A technician pulls a 1.6 kg plug-in supply from its rack by this piece (50,000 a year), with up to 100 N outwards, and may lean on its end with 100 N downwards. With x from the latch side, y from the connector end and z from the underside, it continues a floor that ends at y 286, between side walls with inner faces at x 1 and 94.2, where rivets hold it at y 290.3 and 296.2, z 6.5; a front panel stands on it at y 299.2–300 with two tabs, 6 mm wide, at x 20 and 76. It also carries a plastic cord clip centred at x 62.3: a plate 1.6 mm thick at y 322–340, and two arms in the finger opening, 53.4 mm over their outsides, with barbs 55.4 mm over all at y 311.8–314.3, which drop in 3.6 mm further back and slide forward.

A flat tray, 1 mm thick, would fail in bending: beside the finger window 37 mm of width is left, and 100 N at 29.4 mm would put 475 MPa on it, against 340 for HC340LA, the cold-rolled strip nearest to S355. With the edges turned up to 6 mm, the slim leg sees about 200 MPa if it takes half; a press on its corner needs a test.

The window is 53.8 x 15 mm. It widens to 56 mm at the back, where the clip's barbs drop in, and has notches further forward into which they snap. The front edge is rolled back at an inside radius of 0.95 mm, which makes a smooth grip and leaves a 1.9 mm gap to hold the clip's plate down. About 0.075 mm of powder on each face narrows the gap to 1.75 mm, 0.15 mm more than the plate. At a radius of 0.8 mm it would be 1.45 mm when coated, 0.15 mm less than the plate, which would not go in.

Behind the panel the sides rise to 10.5 mm to take two flush rivets each. Two slots locate the panel's tabs. It is made in a progressive die and powder coated, with the riveted laps left bare so that the handle is earthed.

The model, in OpenSCAD:

```openscad
// Handle.

$fn = 96;
eps = 0.01;

W = 96;
L = 300;
THIN = 0.8;  // cover, faceplate and latch
THICK = 1.0;  // base and handle
INSIDE = THIN + THICK;
FLOOR_END = 286;
RIVET = 2.6;  // the hole, which a rivet of 2.5 swells to fill
RIVET_HEAD = 3.8;
HANDLE_RIVETS = [[290.3, 6.5], [296.2, 6.5]];
FACE = L - THIN;
FACE_TABS = [20, 76];
FACE_TAB = 6;
HANDLE_END = 340;
HANDLE_RIM = 6;
HANDLE_TOP = 10.5;
HEM = 3.5;
HANDLE_X = [THICK + 0.05, W - INSIDE - 0.05];  // its bare laps slip between the walls of the base
HEM_R = 0.95;  // the clip's plate of 1.6 slides under the hem, over 0.075 of powder on each face
CLIP_X = 62.3;
WINDOW_W = 53.8;
WINDOW_Y = [307, 322];
ENTRY_W = 56;  // the window is wider where the clip's barbs drop in
ENTRY = 3.2;
BARB = 0.8;
BARB_Y = [311.8, 312.3, 314.3];

left = HANDLE_X[0] + 2 * THICK;
right = HANDLE_X[1] - 2 * THICK;
inner_left = HANDLE_X[0] + THICK;
inner_right = HANDLE_X[1] - THICK;

// extrudes a profile drawn in y and z along x
module along_x(x, length) {
    translate([x, 0, 0])
        rotate([90, 0, 90])
            linear_extrude(length)
                children();
}

module side_outline() {
    // the laps
    hull() {
        translate([FLOOR_END, 0])
            square([FACE - 0.1 - FLOOR_END, HANDLE_RIM]);
        for (y = [FLOOR_END + 1, FACE - 0.1 - 1])
            translate([y, HANDLE_TOP - 1])
                circle(1);
    }
    // the rim
    hull() {
        translate([FLOOR_END, 0])
            square([HANDLE_END - FLOOR_END, HANDLE_RIM - 2]);
        translate([FLOOR_END, 0])
            square([HANDLE_END - FLOOR_END - 2, HANDLE_RIM]);
        translate([HANDLE_END - 2, HANDLE_RIM - 2])
            circle(2);
    }
}

// a section in x and z with its two bottom corners rounded
module trough(x, bottom, top, r) {
    hull() {
        for (cx = [x[0] + r, x[1] - r])
            translate([cx, bottom + r])
                circle(r);
        translate([x[0], top - 1])
            square([x[1] - x[0], 1]);
    }
}

// the channel: the side outline across the full width, hollowed from above
module channel() {
    intersection() {
        along_x(0, W)
            side_outline();
        translate([0, HANDLE_END + 1, 0])
            rotate([90, 0, 0])
                linear_extrude(HANDLE_END - FLOOR_END + 2)
                    difference() {
                        trough(HANDLE_X, 0, 12, 2 * THICK);
                        trough([inner_left, inner_right], THICK, 13, THICK);
                    }
    }
}

// the head is at z = 0 and the hole goes down
module rivet_hole() {
    translate([0, 0, -THICK - eps])
        cylinder(d = RIVET, h = THICK + 2 * eps);
    translate([0, 0, -RIVET_HEAD / 2])
        cylinder(r1 = 0, r2 = RIVET_HEAD / 2 + eps, h = RIVET_HEAD / 2 + eps);
}

// countersunk rivet holes, from the inside of each wall
module rivet_holes() {
    for (p = HANDLE_RIVETS) {
        translate([inner_left, p[0], p[1]])
            rotate([0, 90, 0])
                rivet_hole();
        translate([inner_right, p[0], p[1]])
            rotate([0, -90, 0])
                rivet_hole();
    }
}

// the hem, folded back over the floor
module hem() {
    axis_z = THICK + HEM_R;
    along_x(left + 1.5, right - left - 3) {
        intersection() {
            translate([HANDLE_END, axis_z])
                difference() {
                    circle(axis_z);
                    circle(HEM_R);
                }
            translate([HANDLE_END - eps, 0])
                square([axis_z + 1, 2 * axis_z]);
        }
        translate([HANDLE_END - eps, 0])
            square([eps, THICK]);
        translate([HANDLE_END - HEM, THICK + 2 * HEM_R])
            square([HEM, THICK]);
    }
}

module window() {
    translate([CLIP_X, (WINDOW_Y[0] + WINDOW_Y[1]) / 2])
        offset(r = 1.5)
            square([WINDOW_W - 3, WINDOW_Y[1] - WINDOW_Y[0] - 3], center = true);
}

module entry() {
    translate([CLIP_X, WINDOW_Y[0] + ENTRY / 2])
        hull()
            for (side = [-1, 1])
                translate([side * (ENTRY_W - ENTRY) / 2, 0])
                    circle(d = ENTRY);
}

// notches for the barbs
module notches() {
    translate([CLIP_X, (BARB_Y[0] + BARB_Y[2]) / 2])
        square([WINDOW_W + 2 * BARB + 0.3, BARB_Y[2] - BARB_Y[0] + 0.3], center = true);
}

module tab_slots() {
    for (x = FACE_TABS)
        translate([x, FACE + THIN / 2])
            square([FACE_TAB + 1, THIN + 0.6], center = true);
}

module handle() {
    difference() {
        union() {
            channel();
            hem();
        }
        rivet_holes();
        translate([0, 0, -eps])
            linear_extrude(THICK + 2 * eps) {
                window();
                entry();
                notches();
                tab_slots();
            }
    }
}

handle();
```
